- One of a facing pair that swings a lighter's snuffer when the thumb lever goes down.
- Distances are from the snuffer's mid-plane; the axis is a 2.74 mm pin.
- Rack on the lever: module 0.5, 20 degrees, 3.4 to 4.1 mm out, with its reference line 2.9 mm from the axis. Its 4.5 mm travel must give a 90-degree swing after about 4 degrees of play.
- The snuffer's cheek, 2.7 to 3.2 mm out, must turn with the pinion; its opening can be cut to suit.
- The post's inner face is 4.5 mm out.
- Between the pair, a spark wheel 4.75 mm wide and a clutch ring 0.2 mm thick, both with 3.8 mm bores, must be carried and never pinched.
- With the action blocked, a hard thumb puts 27 N on each rack.
- Two per lighter: 400,000 a year.

Travel and swing fix the size: 4.5 mm for 94 degrees needs a pitch radius of 2.75 mm, which is 11 teeth of module 0.5. So few teeth tend to undercut, and a profile shift of 0.3 keeps that small.

The toothed part is 1.9 mm wide, from 2.55 to 4.45 mm out. The same teeth therefore key into the cheek and mesh with the rack, with 0.05 mm left at the post.

A 3.68 mm hub, 2.5 mm long, carries wheel and clutch with 0.12 mm of play. The two hubs are 0.1 mm apart. If pushed together they butt with the toothed faces 5.0 mm apart, and the 4.95 mm stack between them stays free. The 2.8 mm bore runs on the pin with 0.06 mm of play.

At this quantity I use drawn pinion rod in C360 brass: turn the hub, drill, ream and part off.

CAD program (CadQuery, mm):

```python
"""Pinion, with its axis on Z.

z = 0 is the toothed part's inner face, 2.55 mm from the snuffer's mid-plane; the hub points to that plane, along -Z.
"""

from math import acos, cos, degrees, pi, radians, sin, tan
import cadquery as cq

EDGE = 0.2
MODULE = 0.5
TEETH = 11
SHIFT = 0.3
PRESSURE = 20
BACKLASH = 0.05
PITCH, PITCH_R = pi * MODULE, MODULE * TEETH / 2
RACK_X = PITCH_R + SHIFT * MODULE
PINION_T = 1.9
JOURNAL_D, JOURNAL_L = 3.68, 2.5  # the pinions' hubs meet inside the spark wheel, and carry it and the clutch
BORE_D = 2.8


def polar(r, angle):
    return r * cos(radians(angle)), r * sin(radians(angle))


def pinion_outline():
    """Involute teeth, one of them on +x."""
    alpha, step = radians(PRESSURE), 360 / TEETH
    base, root, tip = PITCH_R * cos(alpha), RACK_X - 1.25 * MODULE, RACK_X + MODULE
    middle = (base + tip) / 2
    thick = PITCH / 2 + 2 * SHIFT * MODULE * tan(alpha) - BACKLASH

    def half(r):
        roll = acos(base / r)
        return degrees(thick / (2 * PITCH_R) + tan(alpha) - alpha - tan(roll) + roll)

    outline = cq.Workplane("XY").moveTo(*polar(root, half(base) - step))
    for at in (k * step for k in range(TEETH)):
        outline = (
            outline.lineTo(*polar(root, at - half(base)))
            .lineTo(*polar(base, at - half(base)))
            .threePointArc(polar(middle, at - half(middle)), polar(tip, at - half(tip)))
            .lineTo(*polar(tip, at + half(tip)))
            .threePointArc(polar(middle, at + half(middle)), polar(base, at + half(base)))
            .lineTo(*polar(root, at + half(base)))
        )
    return outline.close()


journal = cq.Workplane("XY").circle(JOURNAL_D / 2).extrude(-JOURNAL_L)

pinion = (
    pinion_outline()
    .extrude(PINION_T)
    .union(journal)
    .faces("<Z")
    .edges()
    .chamfer(EDGE)
    .faces("<Z")
    .workplane(origin=(0, 0, 0))
    .hole(BORE_D)
)

result = pinion
```
